An 80 mm air cylinder's piston is made of two identical pieces, back to back; design that piece. Measure from the joint between them. They share a ring magnet 73 × 65 × 6 mm and a guide band of 76.8 mm bore and 9 mm width, both centred on the joint. Each piece also carries a lip seal for a 70 mm groove floor, 4.8 mm wide, and a 16 × 1.5 O-ring on the 16 mm rod seat.

On each outer face lie a rubber buffer of 56 mm diameter and a plastic sleeve whose flange is 2.2 mm thick with a 22.2 mm bore. A nut clamps the stack against a 25 mm rod shoulder with 22 kN, and the flange must stay out of that clamp. Air loads one face with up to 30 bar. Yearly need: 40,000.

Splitting the piston at the magnet lets a plain ring drop into place, and identical halves need only one die. I cast them in A380 and turn the fits. Each half is 13 mm thick.

The magnet's groove is 3.2 mm deep in the joint face, just over half the ring. Above it a 76.8 mm seat carries half the guide band, beside a 79 mm land. The seal groove runs from 6 to 11.2 mm, and the rim beyond it is only 75 mm so the seal can be stretched over.

A hub 22 mm wide stands 2.5 mm out of the outer face. It takes the nut's clamp at about 154 MPa, close to the casting's yield, and the 2.2 mm flange round it keeps 0.3 mm of play. Six pockets, 8.5 mm deep between 3 mm ribs, save metal and even out the walls, leaving a 4.5 mm face against the pressure.

CAD program (build123d, mm):

```python
"""Piston half."""

from functools import cache
from math import radians, tan
from build123d import *

EDGE, BREAK = 0.5, 0.3  # lead-in chamfers and broken edges
HALF_L, HUB_D, HUB_L = 13, 22, 2.5
STUB_D = 16  # the piston's seat on the rod
MAGNET_D, MAGNET_BORE, MAGNET_L = 73, 65, 6  # buried under the band's seat
MAGNET_PLAY, MAGNET_DRAFT, MAGNET_FILLET = 0.2, 4, 0.8  # of its cast groove
BAND_SEAT_D = 76.8
BAND_W = 9
PLAY = 0.1  # on each side of band, sleeve and buffer
MAGNET_SEAT_L, BAND_SEAT_L = MAGNET_L / 2 + MAGNET_PLAY, BAND_W / 2 + PLAY  # in each half
PISTON_LAND_D, PISTON_RIM_D, RIM_LEAD = 79, 75, 0.8
SEAL_GROOVE_D, SEAL_GROOVE_AT, SEAL_GROOVE_W = 70, 6, 5.2
STUB_GROOVE_D, STUB_GROOVE_AT, STUB_GROOVE_W = 18.4, 9, 2.1
CORING_R, CORING_DEPTH, PISTON_RIBS, PISTON_RIB_W = (14.5, 30.5), 8.5, 6, 3


def slope(degrees):
    return tan(radians(degrees))


def half_section(points):
    """A half section to revolve about Z. A point is (radius, z), or (radius, z, fillet) at a rounded corner."""
    with BuildSketch(Plane.XZ) as section:
        Polygon(*[point[:2] for point in points], align=None)
        for r, z, corner in (point for point in points if len(point) == 3):
            fillet(section.vertices().sort_by_distance((r, z, 0))[0], corner)
    return section.sketch


@cache
def piston_coring():
    """What is cored in a piston half's inner face: six pockets between ribs, and the magnet's groove."""
    inner, outer, grow = MAGNET_BORE / 2 - MAGNET_PLAY, MAGNET_D / 2 + MAGNET_PLAY, MAGNET_SEAT_L * slope(MAGNET_DRAFT)
    with BuildPart() as coring:
        with BuildSketch() as plan:
            Circle(CORING_R[1])
            Circle(CORING_R[0], mode=Mode.SUBTRACT)
            with PolarLocations(sum(CORING_R) / 2, PISTON_RIBS):
                Rectangle(CORING_R[1], PISTON_RIB_W, mode=Mode.SUBTRACT)
            fillet(plan.vertices(), 2.5)
        extrude(amount=CORING_DEPTH, taper=3.5)
        fillet(coring.edges().group_by(Axis.Z)[-1], 1.5)
        revolve(half_section([(inner - grow, 0), (outer + grow, 0), (outer, MAGNET_SEAT_L, MAGNET_FILLET), (inner, MAGNET_SEAT_L, MAGNET_FILLET)]), Axis.Z)
    return coring.part


groove_end, hub_end, ring_end = SEAL_GROOVE_AT + SEAL_GROOVE_W, HALF_L + HUB_L, STUB_GROOVE_AT + STUB_GROOVE_W
bore_r, band_r, land_r, rim_r = STUB_D / 2, BAND_SEAT_D / 2, PISTON_LAND_D / 2, PISTON_RIM_D / 2
with BuildPart() as half:
    revolve(half_section([
        (bore_r + EDGE, 0), (band_r - BREAK, 0), (band_r, BREAK), (band_r, BAND_SEAT_L), (land_r, BAND_SEAT_L),
        (land_r, SEAL_GROOVE_AT), (SEAL_GROOVE_D / 2, SEAL_GROOVE_AT), (SEAL_GROOVE_D / 2, groove_end),
        (rim_r, groove_end), (rim_r, HALF_L - RIM_LEAD), (rim_r - RIM_LEAD, HALF_L),
        (HUB_D / 2, HALF_L), (HUB_D / 2, hub_end - BREAK), (HUB_D / 2 - BREAK, hub_end),
        (bore_r + BREAK, hub_end), (bore_r, hub_end - BREAK), (bore_r, ring_end), (STUB_GROOVE_D / 2, ring_end), (STUB_GROOVE_D / 2, STUB_GROOVE_AT),
        (bore_r, STUB_GROOVE_AT), (bore_r, EDGE)]), Axis.Z)
    add(piston_coring(), mode=Mode.SUBTRACT)

result = half.part
```
